A machine's ram travels sideways through its guard to a tool store. Floor and walls must close the gap between them, so that nobody can reach in. Two of these parts, one each side of the ram's path, do this together. Heights are from the shop floor, widths from the path's centre plane.

- The store's end plate has an opening 240 mm to each side, open at the plate's top at 1,705 mm, with its lower edge at 1,100 mm.
- The guard's outer face is 292 mm from that plate. A sliding shutter's outer face runs 7 mm off the guard. Raised, it reaches from 1,320 to 1,760 mm. It drops to let the ram through, and its top is then at 1,325 mm.
- The guard's top is at 1,760 mm.
- The ram is 350 mm wide, with rails standing 40 mm proud at its back, and comes in from above; stored tools swing partly into the space.
- It carries no load but a person leaning on it.
- 60 a year.

Making the tunnel as two equal halves means one blank and one bend serve both sides: turned half round, the same part fits opposite. Each is an L of 2 mm S235, laser cut and bent once.

The floor runs 252 mm out from the centre plane, where the two halves are welded together. The wall then rises from 1,088 to 1,760 mm, level with the guard. Both faces lie 12 mm outside the edge of the store's opening, so the end plate gives them a flat surface to be welded to, up to its top at 1,705 mm, and the opening stays clear. Inside, the walls are 75 mm from the ram and 35 mm from its rails.

Along the path each half is 280 mm long. It stops 12 mm short of the guard, which leaves 5 mm for the moving shutter, too narrow for a finger. But where the shutter does not stand, the gap is the full 12 mm, and a finger can enter it: below 1,320 mm while the shutter is up, and above 1,325 mm once it has dropped for the ram.

By itself the tunnel does not keep an arm out from above: a standing person can reach over a 1,760 mm wall, and the ram passes 75 mm behind it, where ISO 13857 asks for 800 mm or more. Taller walls cannot cure this: so close to the ram they would have to be 2,700 mm high, and the machine's head passes over the wall behind the ram at 1,900 mm.

The designer of the machine's layout is therefore asked for a fixed fence round this side of the machine, 2,000 mm high and at least 600 mm from the ram, its head and the stored tools, which is the most that the standard asks for behind a fence of that height. Its gate stays locked until they stand still and can always be opened from inside. They start again only after a reset from outside, in view of the fenced floor. That keeps fingers from the 12 mm gap too. The model does not yet have this fence or its gate. The tunnel relies on this fence, and the machine must not run without it.

CAD program (CadQuery, mm):

```python
"""Magazine tunnel. Two of these wall in the ram's way from the magazine to the guard, as high as the guard"""

import cadquery as cq

Y_RANGE = (-1460, 700)  # 1400 of working travel about the middle, and 760 more to the magazine
SHEET = 2
GUARD_X = (1005, 1122)
GUARD_TOP = 1760
POCKET_R = 520
MAGAZINE_AT = (Y_RANGE[0] - POCKET_R, 0, 0)
TUB_X = (-640, 564)
RAM_GAP = 240
GATE_Z = (1100, 1330)
TUNNEL_LAP, TUNNEL_X = 12, (TUB_X[1] + SHEET, -GUARD_X[1] - 12 - MAGAZINE_AT[0])  # it ends 12 short of the guard, and the shutter runs between

y, z = RAM_GAP + TUNNEL_LAP, GATE_Z[0] - TUNNEL_LAP
half = (
    cq.Workplane("YZ")
    .moveTo(0, z)
    .lineTo(y - 2 * SHEET, z)
    .tangentArcPoint((y, z + 2 * SHEET), relative=False)
    .lineTo(y, GUARD_TOP)
    .lineTo(y - SHEET, GUARD_TOP)
    .lineTo(y - SHEET, z + 2 * SHEET)
    .tangentArcPoint((y - 2 * SHEET, z + SHEET), relative=False)
    .lineTo(0, z + SHEET)
    .close()
    .extrude((TUNNEL_X[1] - TUNNEL_X[0]) / 2, both=True)
)

result = half
```
